One long side of a small control box, where users plug in a pedal, a trigger and two end switches. Positions are along the wall from its middle, and up or down from the circuit board's underside, in mm.

- Front and back panels, 2 mm thick, have inner faces 15 below and 21.6 above the datum. Each has two slots for this wall, 15.4 x 2.4, centred at ±26.
- The short walls, 2 mm thick and 105 apart inside, butt against this one, which covers their edges.
- Four sockets hang below the board, 6.1 high. Two are 9.9 wide, at -3 and 12.5; two are 7.4 wide, at 27.5 and 39.5. Their mouths stop 0.5 short of the wall, and a plug stands 2 out of its mouth.
- Fingers must be able to grip the plugs.
- Assembled without glue, indoors. The shop laser-cuts plastics; 300 a year.

Two panels trap this wall, so it needs only tabs and an opening. It is laser-cut from 2 mm acrylic and held without screws or glue.

The body is 109 mm long, which covers the ends of both short walls. Its height is 36.2 mm in a 36.6 mm space, so the wall never holds the panels apart. Two tabs, 15 mm wide, reach 2 mm beyond the body at top and bottom. With the play shared out, they end just inside the panels' outer faces.

One window serves all four sockets. Separate openings would leave posts as narrow as 2.6 mm between them, easily snapped as the wall goes on over the sockets. The window is 53.2 x 8.1 mm and stands 1 mm clear of the sockets all round. The strip left on the front panel's side is 7.7 mm deep, enough to stay stiff when a plug is pulled.

With the sockets where the brief has them, fingers couldn't grip the plugs: these would end 0.5 mm inside the wall's outer face, and an opening 8.1 mm high admits no fingertip. The board's designer is therefore asked to move all four sockets 2.5 mm outward, which brings their mouths flush with the wall's outer face and leaves 2 mm of each plug outside it to grip. The window's 1 mm of clearance lets the sockets through, and the wall goes on over them before the panels close on its tabs.

The model, in CadQuery:

```python
"""Socket wall."""

import cadquery as cq

CASE = 2
TAB_PLAY = 0.4
BOARD_L = 104
BOARD_T = 1.6
KEY_ROOM = 15
CHIP_ROOM = 20
INNER_L = BOARD_L + 1
WALL_H = KEY_ROOM + BOARD_T + CHIP_ROOM - TAB_PLAY
WALL_Z = (BOARD_T + CHIP_ROOM - KEY_ROOM) / 2
LONG_TAB = 15
LONG_TAB_PITCH = 52
XH_PITCH = 2.5
XH_H = 6.1
LIMIT_XS = (-3, 12.5)
SWITCH_XS = (27.5, 39.5)


def xh_width(poles):
    return (poles - 1) * XH_PITCH + 4.9


def socket_window(first, first_poles, last, last_poles):
    start, end = first - xh_width(first_poles) / 2 - 1, last + xh_width(last_poles) / 2 + 1
    return (start + end) / 2, -XH_H / 2, end - start, XH_H + 2


length = INNER_L + 2 * CASE
tab = LONG_TAB
tab_pitch = LONG_TAB_PITCH
windows = [socket_window(LIMIT_XS[0], 3, SWITCH_XS[1], 2)]

wall = (
    cq.Workplane("XY", origin=(0, WALL_Z, 0))
    .rect(length, WALL_H)
    .extrude(CASE)
    .union(
        cq.Workplane("XY", origin=(0, WALL_Z, 0))
        .rarray(tab_pitch, 1, 2, 1)
        .rect(tab, WALL_H + 2 * CASE)
        .extrude(CASE)
    )
)
for x, y, width, height in windows:
    wall = wall.cut(
        cq.Workplane("XY", origin=(x, y, 0))
        .rect(width, height)
        .extrude(CASE)
        .edges("|Z")
        .fillet(0.3)
    )

result = wall
```
